Flat radar brackets are screwed to the round cross braces of a drone's landing gear. A small adapter is needed on both sides of the brace: one between tube and bracket, one under the screw's nut. With eight a drone, that makes 16,000 a year.

Datum in mm: the brace's axis, z along the screw.

- Brace: tube, 20 across with a thin 1.5 wall.
- Screw: M3, through the brace's middle.
- The bracket's flat face, or the nut, seats at z = 12.5.
- Across: at most 20.
- Bracket and radars weigh about 0.3 kg on two screws, so 3 N each at 2 g. The screw's own tension is far greater.
- The bracket must not rock. Mud, pesticide, hosing.

Without a saddle the bracket would touch the tube along a line, and the screw would dent its thin wall. A thick washer with a hollow of radius 10 spreads the screw's pull over a strip about 12.5 mm wide and gives the bracket a flat seat.

It is moulded in PA6-GF30, which suits 16,000 a year and doesn't mind the spray. The disc is 15 across at its flat back and tapers by 2° toward the tube, so it leaves a mould that parts at the back. The 3.4 mm screw hole lies in the same direction.

At the middle 2.5 mm of material remains over the tube. The sides are cut off level at z = 7.8; run further round the tube, they would end in thin, weak edges. The same piece serves on both sides of the brace.

The part in FreeCAD (millimetres):

```python
"""Radar saddle."""

import FreeCAD as App
import Part
from FreeCAD import Vector
from math import radians, tan

CLEAR = {3: 3.4, 4: 4.5, 5: 5.5, 6: 6.6}  # clearance holes
SKID_D = 20
SADDLE_D = 15
SADDLE_H = 12.5


def slope(angle):
    return tan(radians(angle))


def make_radar_saddle():
    """A washer that sits on a brace, which lies along y."""
    saddle = Part.makeCone(SADDLE_D / 2 - SADDLE_H * slope(2), SADDLE_D / 2, SADDLE_H)
    saddle = saddle.cut(Part.makeCylinder(SKID_D / 2, 2 * SADDLE_D, Vector(0, -SADDLE_D, 0), Vector(0, 1, 0)))
    saddle = saddle.cut(Part.makeBox(2 * SADDLE_D, 2 * SADDLE_D, 7.8, Vector(-SADDLE_D, -SADDLE_D, 0)))
    saddle = saddle.cut(Part.makeCylinder(CLEAR[3] / 2, SADDLE_H))
    return saddle.removeSplitter()


result = make_radar_saddle()
Part.show(result)
```
